- Carries the motor and front rotor bearing of a robot joint, and ties its gear to the arm.
- Datum: the seat on the arm's casting, z = 0, positive toward the gear. Angles from the lead channel.
- Casting: 88 mm bore behind the seat; twelve M4 on 102 mm, first at 15°; 3 mm pin at 180°.
- Gear: fixed flange with 92 mm bore, 110 mm outside, seated at z = 5. Its grease must not leak.
- Stator: core 76 mm across, front at z = −5; coils 72 mm across reach z = −1.
- Bearing 25×37×7 from z = 0, then a wave spring 1 mm high, 250 N.
- Shaft seal 25×33×4 from z = 9.5.
- Rear plate at z = −29: 76 mm pilot, three M3 on 82 mm from 90°.
- Leads leave at the rear, at 0°, in a channel 10 mm wide; the stator's lug for them is 4 mm wide, from z = −25 to −21.
- The brake puts 242 N·m through the gear's flange.
- 600 a year.

Bearing and stator must share one axis, or the rotor's air gap becomes uneven. Turning gives that: the bearing seat, the stator's bore and the outside that fits the casting are all cut from the rear in one chucking. 6061 is light and leads the motor's heat into the arm.

A 5 mm flange, 110 mm across, is clamped between gear and casting, so the 242 N·m passes through its faces and not through the thin wall. That wall is 5.7 mm thick round the stator and takes the three M3 threads at the rear.

The stator stops on a shoulder at z = −5, with a 73 mm bore beyond it for the coils. The bearing slides in its seat, and the wave spring rests on a lip 1.5 mm thick. The shaft seal sits on the lip's other side.

In front, a spigot centres the gear and has an O-ring groove 0.8 mm deep against the grease. A slot 10 mm wide lets the leads out.

The part in OpenSCAD (millimetres):

```openscad
// Motor housing 25.

$fn = 192;
eps = 0.01;

FIT = 0.03;
PIN_PRESS = 0.02;
SLIDE = 0.02;
LEAD_IN = 0.5;
PITCH = 0.5;  // M3
CLEAR = 4.5;  // M4
KEY_PIN = 3;
TIES = 3;  // through brake housing and rear plate
TIE_START = 90;
TIE = 3;
SPIGOT = 3;
LIP = 1.5;
SEAL_WIDTH = 4;
WAVE_FITTED = 1;
GROOVE_WIDTH = 1.3;
GROOVE_DEPTH = 0.8;
WINDING = 4;
LEAD_SLOT = 10;

// One size of joint. z runs toward the output from the seat on the arm's casting.
outer_d = 110;
outer_pcd = 102;
plate = 5;
bolt = 4;
stator_d = 76;
stator_length = 24;
shaft_d = 25;
bearing_d = 37;
bearing_w = 7;
rim_holes = 12;

lip_d = shaft_d + 5;
seal_d = shaft_d + 8;
body_d = stator_d + 12;
tie_pcd = stator_d + 6;
case_d = body_d - 0.6;
spigot_d = outer_pcd - bolt - 6;
z_lip = bearing_w + WAVE_FITTED;
z_boss = z_lip + LIP + SEAL_WIDTH;
z_core = -1 - WINDING;
z_end = -stator_length - 5;

// Places on a bolt circle.
module circle_of(pcd, count, start = 0, z = 0) {
    for (k = [0 : count - 1])
        rotate([0, 0, start + 360 * k / count])
            translate([pcd / 2, 0, z])
                children();
}

function toward(a, b, distance) = a + distance * (b - a) / norm(b - a);

// The half section of a turned piece, from its corners [diameter, z] or [diameter, z, chamfer].
module profile(corners) {
    n = len(corners);
    spots = [for (c = corners) [c[0] / 2, c[1]]];
    polygon([
        for (k = [0 : n - 1])
            each len(corners[k]) > 2
                ? [toward(spots[k], spots[(k + n - 1) % n], corners[k][2]),
                   toward(spots[k], spots[(k + 1) % n], corners[k][2])]
                : [spots[k]]
    ]);
}

// A through hole in the flange.
module flange_hole(d) {
    translate([0, 0, -eps])
        cylinder(d = d, h = plate + 2 * eps);
}

// A blind thread up from each place, with the tap drill three pitches deeper.
module tap(size, depth) {
    translate([0, 0, -eps]) {
        cylinder(d = size, h = depth + eps);
        cylinder(d = size - PITCH, h = depth + 3 * PITCH + eps);
    }
}

// The slot in the joint's wall that its leads run in.
module lead_slot(start, end) {
    translate([stator_d / 2 + 7, 0, start - eps])
        linear_extrude(end - start + eps)
            offset(r = 3)
                square([20 - 6, LEAD_SLOT - 6], center = true);
}

module motor_housing() {
    c = LEAD_IN;
    spigot = spigot_d - FIT;
    top = plate + SPIGOT;
    groove = plate + (SPIGOT - GROOVE_WIDTH) / 2;
    root = spigot_d - 2 * GROOVE_DEPTH;

    difference() {
        rotate_extrude()
            profile([
                [seal_d, z_boss, c],
                [bearing_d + 6, z_boss, c],
                [bearing_d + 6, top],
                [spigot, top, 0.3],
                [spigot, groove + GROOVE_WIDTH],
                [root, groove + GROOVE_WIDTH],
                [root, groove],
                [spigot, groove],
                [spigot, plate],
                [outer_d, plate, 0.3],
                [outer_d, 0, 0.3],
                [body_d - FIT, 0],
                [body_d - FIT, -8],
                [case_d, -9],
                [case_d, z_end, 0.3],
                [stator_d, z_end, c],
                [stator_d, z_core],
                [stator_d - 3, z_core],
                [stator_d - 3, 0],
                [bearing_d + SLIDE, 0, c],
                [bearing_d + SLIDE, z_lip],
                [lip_d, z_lip],
                [lip_d, z_lip + LIP],
                [seal_d, z_lip + LIP]
            ]);

        // Through the gear's outer ring and this part's flange into the arm's casting.
        circle_of(outer_pcd, rim_holes, 180 / rim_holes)
            flange_hole(CLEAR);
        circle_of(outer_pcd, 1, 180)
            flange_hole(KEY_PIN - PIN_PRESS);
        circle_of(tie_pcd, TIES, TIE_START, z_end)
            tap(TIE, 10);
        lead_slot(z_end, z_end + 2 * WINDING + 1);
    }
}

motor_housing();
```
